This screw drives the slider of a linear micro servo. Positions are x along its axis, from the middle of the servo's board.
- Ball bearing 1 × 3 × 1 mm, x −8.9 to −7.9, inner ring 1.5 mm outside. It must locate the screw both ways. An M1 × 0.25 nut, 1.6 mm long, clamps it from the −x side.
- Slider's nut, M1 × 0.25, core hole 0.75 mm, working between x −7.15 and 7.85.
- Bush, bore 0.70 mm, x 7.95 to 8.95.
- Gear, bore 0.58 mm, x 9.2 to 10.75, driven with 0.53 N·mm at stall.
- The screw goes in from −x through a 1.7 mm hole and through the slider's nut. Bearing, bush and gear follow.
- Thrust 3.2 N, acting 2.6 mm off the axis; 10,800 rpm.
- Indoor air, sometimes damp. Yearly need: 100,000.

The order of assembly shapes this part: everything beyond the main thread must pass through a 0.75 mm core hole, and nothing may exceed 1.7 mm.

It is cold headed from 304 wire, which resists damp. The wire has the thread's blank size, so only the ends are formed, and the M1 threads are rolled. At 100,000 a year this beats turning a 22 mm screw this thin.

A flange of 1.4 mm passes the hole and bears on the inner ring only. The seat beside it is ground to 0.99 mm. It is 0.65 mm long, shorter than the ring, so the clamping nut meets the ring before its thread runs out.

Beyond the main thread, the journal is ground to 0.67 mm for the bush. The gear's end is 0.6 mm in diameter and takes a straight knurl of 0.65 mm, which grips the gear yet passes nut and bush.

The offset thrust bends the 0.69 mm core with 8.3 N·mm, at most 260 MPa.

The part in CadQuery (millimetres):

```python
"""Lead screw. Along Z, with Z as the product's X."""

import cadquery as cq

GEAR_W = 1
HUB_L = 0.55
LEAD_IN, EDGE_BREAK = 0.1, 0.05
SLOT_X1 = 7.85
POCKET_X = -8.4
SPOT_FACE_X = 8.7
THREAD_D, THREAD_PITCH = 1, 0.25  # rolled to 0.98 over the crests at most, so that the tip slips through the inner ring
TIP_X, TIP_D = -11.3, 0.6
BEARING_BORE = 1
BEARING_W = 1
BEARING_X = POCKET_X - BEARING_W / 2
SEAT_D, SEAT_L = BEARING_BORE - 0.01, 0.65  # ground; shorter than the ring, so that the clamping nut bears before the run-out
SHOULDER_X, SHOULDER_D, SHOULDER_T = BEARING_X + BEARING_W, 1.4, 0.25  # the flange
TIP_THREAD_X1 = SHOULDER_X - SEAT_L - LEAD_IN
THREAD_X1 = SLOT_X1 - THREAD_PITCH
BUSH_BORE = 0.7
BUSH_FLANGE_T = 0.25
BUSH_X1 = SPOT_FACE_X + BUSH_FLANGE_T
JOURNAL_D = BUSH_BORE - 0.03  # ground
KNURL_BLANK_D = 0.6  # the gear's straight knurl is rolled on this, to 0.65 over the crests: it passes the nut (0.75) and the bush untouched
HUB_X = BUSH_X1 + 0.25  # room for the frame to swell
GEAR_X = HUB_X + HUB_L
SCREW_END_X = GEAR_X + GEAR_W


def screw_profile(thread_d=THREAD_D, seat_d=SEAT_D, journal_d=JOURNAL_D):
    """Radius and place, from the tip to the gear's end."""
    thread, seat, flange, journal, knurl = thread_d / 2, seat_d / 2, SHOULDER_D / 2, journal_d / 2, KNURL_BLANK_D / 2
    return [(0, TIP_X), (TIP_D / 2, TIP_X), (thread, TIP_X + thread_d - TIP_D), (thread, TIP_THREAD_X1), (seat, SHOULDER_X - SEAT_L), (seat, SHOULDER_X),
            (flange, SHOULDER_X), (flange, SHOULDER_X + SHOULDER_T), (thread, SHOULDER_X + SHOULDER_T + LEAD_IN),
            (thread, THREAD_X1 - LEAD_IN), (journal, THREAD_X1 + LEAD_IN), (journal, HUB_X), (knurl, HUB_X + LEAD_IN),
            (knurl, SCREW_END_X - LEAD_IN), (knurl - EDGE_BREAK, SCREW_END_X), (0, SCREW_END_X)]


screw = (
    cq.Workplane("XZ")
    .polyline(screw_profile())
    .close()
    .revolve(360, (0, 0, 0), (0, 1, 0))
    .edges("%CIRCLE")
    .filter(lambda e: e.radius() > SHOULDER_D / 2 - 1e-3)
    .fillet(EDGE_BREAK)
)

result = screw
```
